- Hides four screw heads round a robot's tool flange, and stops a loose one from working out.
- Seat: a groove round the flange, 70 across at the bottom and 13 wide, between flanks 73 across.
- The heads lie in the middle of the groove, 90° apart, 0.3 below its floor.
- On one side of the groove the robot's wrist is in the way, so a closed ring cannot slide on from there. A tool may be mounted on the other side.
- The flange turns up to 360° each way at 180°/s, close to people's hands: no edge or fastener may stand out.
- Comes off with a small hand tool and goes on again at every repair.
- Coolant splashes. 300 a year.

With the ends of the flange blocked, the ring has to open and go on from the side. That asks for a springy plastic. Acetal stands the opening, about 1.1% strain by estimate, and coolant does not harm it.

It starts as a flat strip, cut by laser and bent hot to a slit ring. A mould would be poor value for 300 simple strips a year.

The strip is 1.5 mm thick and so fills the groove flush to 73. It is 12.6 wide, with 0.4 of play between the flanks. The bore is 69.9 on a 70 seat, which keeps the ring under light tension. Acetal grows more than the aluminium flange: when both are about 8° warmer the tension is gone, and at 20° the ring has just under 0.1 of play. The catch then still keeps the ends from parting, but it no longer grips the tab: only the strip's own spring keeps that from lifting out. Whether this is enough close to people's hands must be tried on a warm arm.

Spring force alone could let an end lift, so the ends lock in a dovetail: 3.5 at the neck, 6 at the head and 4 long, with 0.2 of play. It is as thick as the strip, needs no screw, and is pried out to open the ring.

The bore is no smaller because the catch has to close by hand. With a bore of 69.6 the ends would stand 1.6 apart on the 70 seat, and the catch holds them only up to 0.5. The other 1.1 would have to come from stretching the strip by 0.5%, which takes about 260 N. At 69.9 only 0.15 is left to stretch, and about 35 N closes the catch.

The dovetail's tab is bent to the same curve as the rest of the strip. Left flat, its tip would stand 0.2 proud of the ring.

The part in build123d (millimetres):

```python
"""Collar."""

import math
from build123d import *

CLIP_T = 1.5
CLIP_GRIP = 0.1  # with much more, the catch cannot be closed by hand
CLIP_SWEEP = 359.5
DOVETAIL, DOVETAIL_PLAY = (3.5, 6, 4), 0.2  # neck, head and length of the catch between a spring ring's ends
COLLAR_D, COLLAR_START, COLLAR_END, COLLAR_LIP, COLLAR_PLAY = 73, 25.5, 40.5, 1, 0.4
COLLAR_SEAT, COLLAR_W = COLLAR_D - 2 * CLIP_T, COLLAR_END - COLLAR_START - 2 * COLLAR_LIP - COLLAR_PLAY


def polar(radius, angle):
    return radius * math.cos(math.radians(angle)), radius * math.sin(math.radians(angle))


def corners(outline):
    """Radius and z of an outline of (diameter, z) or (diameter, z, chamfer) corners."""
    points = [Vector(d / 2, z) for d, z, *_ in outline]
    out = []
    for k, (here, corner) in enumerate(zip(points, outline)):
        around = (points[k - 1], points[(k + 1) % len(points)])
        out += [here + (p - here).normalized() * corner[2] for p in around] if len(corner) > 2 else [here]
    return [(p.X, p.Y) for p in out]


def profile(outline, plane=Plane.XY):
    """The half section of a round piece whose axis is the plane's z."""
    with BuildSketch(Plane(plane.origin, x_dir=plane.x_dir, z_dir=-plane.y_dir)) as half:
        Polygon(*corners(outline), align=None)
    return half.sketch


def band(bore, outside, low, high, edge=0):
    """The outline of a plain ring."""
    broken = (edge,) if edge else ()
    return [(bore, low, *broken), (outside, low, *broken), (outside, high, *broken), (bore, high, *broken)]


def dovetail(plane, play=0):
    """It stands on the plane's y axis, and widens along x."""
    neck, head, length = DOVETAIL
    with BuildSketch(plane) as catch:
        Polygon((0, -neck / 2 - play), (length + play, -head / 2 - play), (length + play, head / 2 + play), (0, neck / 2 + play), align=None)
    return catch.sketch


def on_ring(radius, angle, z):
    """A plane that touches a ring, with its x round it."""
    return Plane((*polar(radius, angle), z), x_dir=(*polar(1, angle - 90), 0), z_dir=(*polar(1, angle), 0))


seat = COLLAR_SEAT
width = COLLAR_W

bore = seat - CLIP_GRIP
across = Plane((0, 0, 0), x_dir=(-1, 0, 0), z_dir=(0, 0, 1))  # starts the tab's blank on the far side, so that its seam is clear of the tab
with BuildPart() as tab:  # bent like the strip, so that its tip lies flush
    revolve(profile(band(bore, bore + 2 * CLIP_T, 0, width), across), Axis.Z)
    extrude(dovetail(on_ring(bore / 2 - CLIP_T, 0, width / 2)), 3 * CLIP_T, mode=Mode.INTERSECT)
with BuildPart() as ring:
    revolve(profile(band(bore, bore + 2 * CLIP_T, 0, width)), Axis.Z, CLIP_SWEEP)
    extrude(dovetail(on_ring(bore / 2, CLIP_SWEEP, width / 2), DOVETAIL_PLAY), 2 * CLIP_T, both=True, mode=Mode.SUBTRACT)
    add(tab.part, clean=False)  # strip and tab reach more than once round, so their faces are not merged

result = ring.part
```
